- Sits on a Ø15 motor shaft between a ball bearing and a toothed steel brake ring, and passes clamp force between them. Under a shock the ring must slip evenly.
- Datum: the bearing's face, z toward the ring.
- Bearing: the inner ring turns with the shaft and is Ø17.9 outside; the still outer ring starts at Ø18.3.
- A fixed lip, Ø21 inside, reaches z = 2.
- The brake ring is 2 mm thick. A locking pin's tip stands at z = 3 when dropped and at z = 6 when lifted.
- Clamp force: 680 N in large joints, 110 N in small ones. Slip torque: 1.7 and 0.28 Nm, shared with a second face of 8.5 mm mean radius, where the steel disc spring that clamps the ring slips on its steel nut.
- Dry, rare slips; 2,400 a year.

Steel slipping dry on steel tends to seize, and then the slip torque jumps. Phosphor bronze against the steel ring keeps friction steadier, so the spacer is a plain bronze ring, turned from bar and tumbled to remove burrs.

It is 3 mm long. The brake ring then lies at z = 3 to 5: the dropped pin crosses its full thickness, the lifted pin clears it by 1 mm, and the fixed lip is 1 mm away.

The bore is Ø15.1, a slide fit on the shaft. The outside is Ø17.8, so it rests on the bearing's inner ring only and misses the still outer ring by 0.25 mm.

That leaves 70 mm² under 680 N, or 10 MPa. At a friction of 0.15, this face on its 8.2 mm mean radius gives 0.84 Nm and the other 0.87 Nm, together 1.7 Nm. The friction must be measured, since the slip torque follows it directly.

The spacer alone leaves the other face dry steel on steel, so half the slip torque can jump and the ring may not slip evenly. The brake's designer is therefore asked for a phosphor bronze washer, Ø15.1 by Ø20 and 0.5 mm thick, between spring and nut. Whichever side of it slips, bronze runs on steel. The nut then sits 0.5 mm farther out, for which the shaft's thread is long enough, so the spring's set height and clamp force stay, and so does the spacer.

The model, in OpenSCAD:

```openscad
// Brake spacer. z = 0 is the bearing's far face; the brief's datum lies at z = 5.

$fn = 96;

shaft_r = 7.5;
bearing_h = 5;
brake_z = 8;

inner = shaft_r + 0.05;
outer = 8.9;
z0 = bearing_h;
z1 = brake_z;

eps = 0.01;

translate([0, 0, z0])
    difference() {
        cylinder(r = outer, h = z1 - z0);
        translate([0, 0, -eps])
            cylinder(r = inner, h = z1 - z0 + 2 * eps);
    }
```
